- Carries both axes and the main board of a benchtop plate washer; 1,000 a year.
- Datum: x from the machine's middle, y forward from the mounting wall's front, z up from the pan.
- Pan: M4 studs, x -190, 150; y 12, 34.
- Rail: nine M3, x -150 to 50, y 32; front edge y 38.
- Belt: NEMA 17 motor x 95, idler x -172 with 6 mm adjustment; z 25.2.
- Lift: M3, x -60, -40; 3 mm pin, x -50; z 36.7, 94.7.
- Home switches: M3, x 69, y 6.5, 25.5; x -41.5, -22.5, z 88.2.
- Board, behind: M3, x 21, 104, 187; z 69.7, 123.7.
- Hose panel: M3, x -203, -157; z 37.7, 87.7.
- Bushings, 14 mm: x -173, z 51.7, 71.7; x 38, z 39.7; x 132, z 25.7.
- Other leads cross above z 105, left of x 10, right of x 198.
- Belt pull 60 N; damp air.

Rail, belt and lift must stay square to each other, so one piece carries all three. I fold it as an L from 3.04 mm S235: 416 mm wide, with a foot 53 mm deep and an upright 130 mm tall. The thickness gives an M3 thread six turns, so rail, board and posts screw straight into the sheet without nuts.

A fold is less exact than a drilling jig. The threads, pin holes and motor holes are therefore drilled after folding. That puts them in place but doesn't square the upright, and the lift leans with it: half a degree makes 0.5 mm over the 58 mm between its upper and lower screws. So the fold must be set to 90 degrees, within 0.2, against a square before drilling. Two press-fit pins in the foot give the rail a straight edge to lie against. The lift's pins slide into 3.03 mm holes. The idler gets a slot of 4.3 mm with 6 mm of travel, which tensions the belt.

The upright reaches full height only where it carries the board. On both sides it drops to 102 mm, so that leads can pass over it. Zinc plating protects it from damp.

CAD program (build123d, mm):

```python
"""Bulkhead. Here y runs to the rear, with the wall's front at y 56, and z starts at the bench, 10.28 below the pan's upper face."""

from build123d import *

UP = (0, 0, 1)
RIGHT = (1, 0, 0)
LEFT = (-1, 0, 0)
FRONT = (0, -1, 0)
REAR = (0, 1, 0)
BELOW = (Align.CENTER, Align.CENTER, Align.MAX)
SIDES = (-1, 1)


def aim(at, way, x=None):
    """A place whose z points that way: out of the work for a hole, toward the head for a screw."""
    return Location(Plane(origin=at, x_dir=x or (REAR if way[0] else RIGHT), z_dir=way))


def spots(points, way):
    return [aim(p, way) for p in points]


def raised(places, height):
    return [p * Pos(0, 0, height) for p in places]


def corners(dx, dy, x=0, y=0):
    return [(x + i * dx / 2, y + j * dy / 2) for j in SIDES for i in SIDES]


def across(y):
    """The upright plane at y, drawn in x and z; it faces the front."""
    return Plane.XZ.offset(-y)


WIDTH = 440
LIFT_X = -50
FOOT_H = 8
PAN_T = 2.28
FLOOR_Z = FOOT_H + PAN_T
MID_T = 1.9
THICK_T = 3.04
BULK_Y, BULK_X, BULK_FOOT_Y, BULK_LOW, BULK_HIGH = 56, 208, 6, 112, 140
BULK_BACK, BULK_FOOT = BULK_Y + THICK_T, FLOOR_Z + THICK_T
CLEAR_3 = 3.4
CLEAR_4 = 4.5
BUSHING_D = 14
DOWEL_D = 3
DOWEL_PRESS = 2.98
DOWEL_SLIP = 3.03


def pan_studs(points):
    """Pressed in from below, so that each unit drops onto them and is fixed from above."""
    return spots([(x, y, FOOT_H) for x, y in points], UP)


def on_bulkhead(points):
    return spots([(x, BULK_Y, z) for x, z in points], FRONT)


BULK_STUDS = pan_studs([(x, y) for y in (22, 44) for x in (-190, 150)])
RAIL_X = -50
RAIL_Y = 24
RAIL_W = 12
RAIL_PITCH = 25
BLOCK_H = 13
RAIL_HOLES = spots([(RAIL_X + i * RAIL_PITCH, RAIL_Y, BULK_FOOT) for i in range(-4, 5)], UP)
RAIL_DOWELS = spots([(RAIL_X + s * 3.5 * RAIL_PITCH, RAIL_Y - (RAIL_W + DOWEL_D) / 2, BULK_FOOT) for s in SIDES], UP)  # the rail is pushed against them
CARRIER_Z = BULK_FOOT + BLOCK_H
TRAY_Z = CARRIER_Z + MID_T
BELT_T = 1.2
PULLEY_D = 12.2
PULLEY_X, IDLER_X, PULLEY_Z = 95, -172, TRAY_Z + BELT_T + PULLEY_D / 2
MOTOR_PILOT = 22
MOTOR_HOLES = corners(31, 31)
MOTOR_SCREWS = on_bulkhead([(PULLEY_X + x, PULLEY_Z + z) for x, z in MOTOR_HOLES])
SENSOR_EARS = 19
FLAG_Y = 40
CARRIER_SENSOR = aim((69, FLAG_Y, BULK_FOOT), UP, REAR)
LIFT_Y = 30
SLIDER_Z = 80
FIN_X = 18
LIFT_PLATE_T = 6
LIFT_FOOT_Z = 44
LIFT_TOP_Z = 102
SLIDER, LIFT_FOOT, LIFT_TOP = (Pos(LIFT_X, LIFT_Y, z) for z in (SLIDER_Z, LIFT_FOOT_Z, LIFT_TOP_Z))
LIFT_PLATE_HOLES = spots([(s * 10, BULK_Y - LIFT_Y, LIFT_PLATE_T / 2) for s in SIDES], REAR)
LIFT_SCREWS = raised([plate * p for plate in (LIFT_FOOT, LIFT_TOP) for p in LIFT_PLATE_HOLES], THICK_T)
LIFT_PLATE_DOWEL = aim((0, BULK_Y - LIFT_Y, LIFT_PLATE_T / 2), REAR)
LIFT_DOWELS = [plate * LIFT_PLATE_DOWEL for plate in (LIFT_FOOT, LIFT_TOP)]
LIFT_SENSOR = aim((LIFT_X + FIN_X, BULK_Y, 98.5), FRONT)
SENSOR_SCREWS = [s * Pos(i * SENSOR_EARS / 2, 0, 0) for s in (CARRIER_SENSOR, LIFT_SENSOR) for i in SIDES]
FITTING_X = -173
FITTING_ZS = (62, 82)
POSTS = on_bulkhead(corners(46, 50, -180, 73))
STANDOFF_H = 6
BOARD_HOLES = [(x, y) for y in (-20, 34) for x in (-83, 0, 83)]
MAIN_BOARD = aim((104, BULK_BACK + STANDOFF_H, 100), REAR, LEFT)
STANDOFFS = [MAIN_BOARD * Pos(x, y, -STANDOFF_H) for x, y in BOARD_HOLES]
BULK_BUSHINGS = on_bulkhead([*[(FITTING_X, z) for z in FITTING_ZS], (132, 36), (38, 50)])


def holes(places, d, depth, point=False):
    """Holes into the piece being built; point: they end in a drill's 118 degree cone."""
    with Locations(*places):
        Cylinder(d / 2, depth, align=BELOW, mode=Mode.SUBTRACT)
    if point:
        with Locations(*raised(places, -depth)):
            Cone(0, d / 2, 0.3 * d, align=BELOW, mode=Mode.SUBTRACT)


def oblong(x0, x1, y0, y1, r=0, mode=Mode.ADD):
    with Locations(((x0 + x1) / 2, (y0 + y1) / 2)):
        RectangleRounded(x1 - x0, y1 - y0, r, mode=mode) if r else Rectangle(x1 - x0, y1 - y0, mode=mode)


def bent(plane, points, t, r=None):
    """The section of a bent sheet from its middle line; the inside radius is one thickness unless given."""
    with BuildSketch(plane) as section:
        with BuildLine():
            FilletPolyline(*points, radius=(r or t) + t / 2)
        trace(line_width=t)
    return section.sketch


BULK_TAPS = RAIL_HOLES + SENSOR_SCREWS + POSTS + STANDOFFS

y, z = BULK_Y + THICK_T / 2, FLOOR_Z + THICK_T / 2
with BuildPart() as bulkhead:
    extrude(bent(Plane.YZ, [(BULK_FOOT_Y, z), (y, z), (y, BULK_HIGH)], THICK_T), amount=BULK_X, both=True)
    with BuildSketch(across(BULK_BACK)):
        oblong(-WIDTH, 14, BULK_LOW, 2 * BULK_HIGH, 5)
        oblong(194, WIDTH, BULK_LOW, 2 * BULK_HIGH, 5)
        with Locations((PULLEY_X, PULLEY_Z)):
            Circle(MOTOR_PILOT / 2 + 0.15)
        with Locations((IDLER_X, PULLEY_Z)):
            SlotCenterToCenter(6, 4.3)
    extrude(amount=THICK_T, mode=Mode.SUBTRACT)
    holes(BULK_TAPS, 3, THICK_T)
    holes(MOTOR_SCREWS + LIFT_SCREWS, CLEAR_3, THICK_T)
    holes(BULK_BUSHINGS, BUSHING_D, THICK_T)
    holes(raised(BULK_STUDS, PAN_T + THICK_T), CLEAR_4, THICK_T)
    holes(RAIL_DOWELS, DOWEL_PRESS, THICK_T)
    holes(raised(LIFT_DOWELS, THICK_T), DOWEL_SLIP, THICK_T)

result = bulkhead.part
```
